- Rear face of the hollow pedestal that carries a robot's 15 kg camera head. Cooling air leaves through it.
- Datum: centreline and the pedestal's foot, z = 0.
- The pedestal is 162 mm wide and its shell 149 mm high, with a wing on each side from z = 59 to 112, 316 mm across the tips. Side panels of 2 mm sheet and two 8 mm frames, at top and foot, join this face from inside.
- An outlet filter, 124 mm square, sits outside at z = 76: air opening 114 mm, four M4 screws on a 105 mm square.
- A microphone with an M18 x 1 barrel looks out at x = 125, z = 85.
- A hard stop at 8 m/s² puts 120 N on the head.
- Outdoors; people brush against the outer rim. 200 a year.

One flat sheet can form the whole cross-shaped face, wings included, and tie the side panels to both frames. I use 3 mm 5052, laser-cut and welded to its neighbours. In its own plane such a sheet is stiff, and that is how it carries its share of the tipping moment from the head's 120 N.

The extra millimetre over the side panels also pays for two details. The M18 x 1 barrel gets three turns of thread straight in the sheet, and the outer rim can be milled to a 2 mm radius, so its long edges are blunt. Left square, the outline's four open corners, at the wings' lower tips and at the top, could scratch a passer-by. I round them to 3 mm, which is more than the rim's 2 mm, so the cutter leaves no ridge where it turns. The panel edges behind them are ground to the same 3 mm with the welds; that leaves 1.6 mm of metal at the thinnest place, in the wing tips' welded corners.

M4 threads cut in 3 mm of this soft sheet would strip easily. The four holes on the 105 mm square are 5.4 mm, for self-clinching nuts inside. The air opening is the filter's full 114 mm, so the sheet doesn't throttle it.

CAD program (CadQuery, mm):

```python
"""Pedestal back. The pedestal's foot lies at z = 491 here, and the outer face at y = 0, with the inside toward -y."""

import cadquery as cq

SIDES = (1, -1)
CLINCH = {4: (5.4, 7.9, 2), 5: (6.4, 8.7, 2), 6: (8.7, 11, 4)}  # self-clinching nuts in thin sheet: hole, body and height
NUT_HOLE = {d: size[0] for d, size in CLINCH.items()}
OUTLET_BORE = 114
OUTLET_PITCH = 105
OUTLET_Z = 567
LID_Z1 = 483
PLATE_T = 8
PLATE_Z = LID_Z1 + PLATE_T
PEDESTAL_HALF = 81
PEDESTAL_TOP = 643
PEDESTAL_T = 2
FACE_T = 3
FACE_R = 2
CORNER_R = 3  # of the open corners; wider than the rim's radius, which runs round them. The panels behind are ground to match
WING_HALF, WING_Z0, WING_Z1 = 158, 550, 603
PEDESTAL_STEP = 3  # the upper frame stands proud of the shell, whose two halves meet in the middle of each side
SONAR_XS, SONAR_Z, SONAR_THREAD = (-125, -74, 74, 125), 576, 18  # M18 x 1 sensor barrels
MICROPHONE_X = SONAR_XS[-1]


def square_of(w, h):
    return [(x * w / 2, y * h / 2) for x in SIDES for y in SIDES]


def both_sides(points):
    """An outline from its +x half."""
    return [*points, *((-x, *rest) for x, *rest in reversed(points))]


def outlet_screws():
    return [(x, OUTLET_Z + z) for x, z in square_of(OUTLET_PITCH, OUTLET_PITCH)]


def pedestal_side():
    """The left side's outer line in x and z, from the foot up."""
    return [(PEDESTAL_HALF, PLATE_Z), (PEDESTAL_HALF, WING_Z0), (WING_HALF, WING_Z0), (WING_HALF, WING_Z1), (PEDESTAL_HALF, WING_Z1), (PEDESTAL_HALF, PEDESTAL_TOP - PEDESTAL_STEP)]


def pedestal_blank():
    """The plate with its corners rounded, before its edge is rounded."""
    radii = (0, PEDESTAL_T, CORNER_R, 2 * PEDESTAL_T, PEDESTAL_T, CORNER_R)
    plate = cq.Workplane("XZ").polyline(both_sides(pedestal_side())).close().extrude(FACE_T)
    for (x, z), r in zip(pedestal_side(), radii):
        if r:
            plate = (
                plate.edges("|Y")
                .filter(lambda e: abs(abs(e.Center().x) - x) < 0.01 and abs(e.Center().z - z) < 0.01)
                .fillet(r)
            )
    return plate


face = (
    pedestal_blank()
    .faces(">Y").edges().fillet(FACE_R)
    .pushPoints([(MICROPHONE_X, SONAR_Z)]).circle(SONAR_THREAD / 2).cutBlind(FACE_T)
    .pushPoints([(0, OUTLET_Z)]).circle(OUTLET_BORE / 2).cutBlind(FACE_T)
    .pushPoints(outlet_screws()).circle(NUT_HOLE[4] / 2).cutBlind(FACE_T)
)

result = face
```
